The upper body of a humanoid robot rocks on an axis that runs fore and aft above its pelvis, and this piece carries both ends of that axis. Measured from the middle of the hips, x forward, with z = 0 on the pelvis plate, it is held down by M5 screws at x = −25 and 46, y = ±15; a 50 mm wide cheek closes its rear end at x = −131.5, with M4 screws at y = −16, 0 and 16 and 4 mm dowels at y = ±8, all at z = 5, and a post stands on it from x = 132 to 152, with M5 screws from below at x = 142, y = ±14. The cheek brings 44.7 N m of twist and 260 N up or down, the post 390 N acting at x = 82; neighbours leave 40 mm on each side of the middle, and two are built a year.

The load comes in at two ends that overhang the pelvis, so I make one straight bar: 283.5 × 50 × 10 mm in 6061-T6. It is milled from 10 mm plate in one clamping, and only the rear end needs a jig for its threads and dowel holes.

The rear overhang takes the twist, and an open pocket there would cost most of its torsional stiffness. I leave it solid. 44.7 N m on 50 × 10 mm gives about 31 MPa of shear, and 260 N at 106 mm from the screws bends it with 43 MPa at their holes.

Middle and front are mainly bent, so two pockets there go down to a 2 mm floor and leave 8 mm ribs. At the post, 390 N × 46 mm puts about 67 MPa into the ribs, even without counting the floor.

The dowel holes are a press fit, so that the pins stay in the keel. The rear end's top edge is bevelled to help it into the cheek.

The model, in build123d:

```python
"""Waist keel."""

from collections import namedtuple
from build123d import *

WAIST_X = 35
PLATE = 6
LEAD = 0.5                      # bevel on the rear end's top edge
PRESS = 0.02
DOWEL, DOWEL_SPREAD = (4, 14), 8        # ISO 2338 m6: pressed into one piece, a slip fit in the other
DOWEL_TIGHT = DOWEL[0] - PRESS
DOWEL_DEPTH = DOWEL[1] - PLATE + 1
CLEAR = {3: 3.4, 4: 4.5, 5: 5.5}
TAP_DEPTH = {3: 8, 4: 9, 5: 12}
CORNER = 5                      # inside corners of pockets
POCKET_FLOOR = 2
Bearing = namedtuple("Bearing", "size bore outside width split")
B6803 = Bearing("6803", 17, 26, 5, 19.9)
Servo = namedtuple("Servo", "name width length horn circle pilot square screw side idler torque grams")
LEG_SERVO = Servo("Leg servo", 54, 126, 46, 36, 20, 44, 4, (76, 30), B6803, 44.7, 855)
HALF = LEG_SERVO.width / 2
Fork = namedtuple("Fork", "name servo reach width screws")
LEG_FORK = Fork("Leg", LEG_SERVO, 91, 50, (-16, 0, 16))
BASE = 10                       # thickness of the keel
REBATE = 1.5                    # in the cheek's tip: the keel stops on its shoulder, which squares the cheek
KEEL_FRONT = 152
KEEL_SCREWS = [(x, y) for x in (-25, 46) for y in (-15, 15)]
SADDLE = 12
WAIST_HORN_X = WAIST_X - HALF - SADDLE - LEG_SERVO.length
POST_THICK = 20
POST_SCREWS = [(KEEL_FRONT - POST_THICK / 2, y) for y in (-14, 14)]
X = Vector(1, 0, 0)
Y = Vector(0, 1, 0)
Z = Vector(0, 0, 1)
DOWN = (Align.CENTER, Align.CENTER, Align.MAX)
CUT = Mode.SUBTRACT


def face(origin, normal=Z, x=None):
    """The plane of a face, its normal pointing out of the material."""
    return Plane(Vector(origin), x_dir=x or (Y if abs(normal.X) > 0.9 else X), z_dir=normal)


def level(z, normal=Z):
    return face((0, 0, z), normal)


def outline(corners):
    """A flat face from corners (x, y) or (x, y, radius)."""
    area = sum(a[0] * b[1] - a[1] * b[0] for a, b in zip(corners, corners[1:] + corners[:1]))
    shape = Face(Wire.make_polygon([c[:2] for c in (corners if area > 0 else corners[::-1])]))
    for corner in corners:
        if len(corner) > 2:
            shape = shape.fillet_2d(corner[2], [shape.vertices().sort_by_distance((*corner[:2], 0))[0]])
    return shape


def patch(x0, x1, y0, y1, radius=CORNER):
    return outline([(x, y, radius) if radius else (x, y) for x, y in ((x0, y0), (x1, y0), (x1, y1), (x0, y1))])


def holes(plane, spots, d, depth):
    with Locations(*[plane.location * Pos(*spot) for spot in spots]):
        Cylinder(d / 2, depth, align=DOWN, mode=CUT)


def lead_in(part, z, xs):
    """Bevels the edges at those x of the top face, at height z."""
    chamfer([edge for edge in part.edges().filter_by(Axis.Y) if any((edge.center() - Vector(x, 0, z)).length < 0.01 for x in xs)], LEAD)


def pockets(plane, shapes, depth):
    for shape in shapes:
        extrude(plane * shape, amount=depth, dir=-plane.z_dir, mode=CUT)


def slab(plane, shape, height):
    extrude(plane * shape, amount=height, dir=plane.z_dir)


DOWELS = [-DOWEL_SPREAD, DOWEL_SPREAD]

half, top, rear = LEG_FORK.width / 2, level(BASE), WAIST_HORN_X - REBATE
with BuildPart() as keel:
    slab(Plane.XY, patch(rear, KEEL_FRONT, -half, half, 0), BASE)
    lead_in(keel, BASE, [rear])
    holes(top, KEEL_SCREWS + POST_SCREWS, CLEAR[5], BASE)
    pockets(top, [patch(x0, x1, 8 - half, half - 8) for x0, x1 in ((-14, 36), (57, 128))], BASE - POCKET_FLOOR)      # solid behind, where the roll torque twists it
    holes(face((rear, 0, BASE / 2), -X), [(y, 0) for y in DOWELS], DOWEL_TIGHT, DOWEL_DEPTH + REBATE)
    holes(face((rear, 0, BASE / 2), -X), [(y, 0) for y in LEG_FORK.screws], 4, TAP_DEPTH[4] + REBATE)

result = keel.part
```
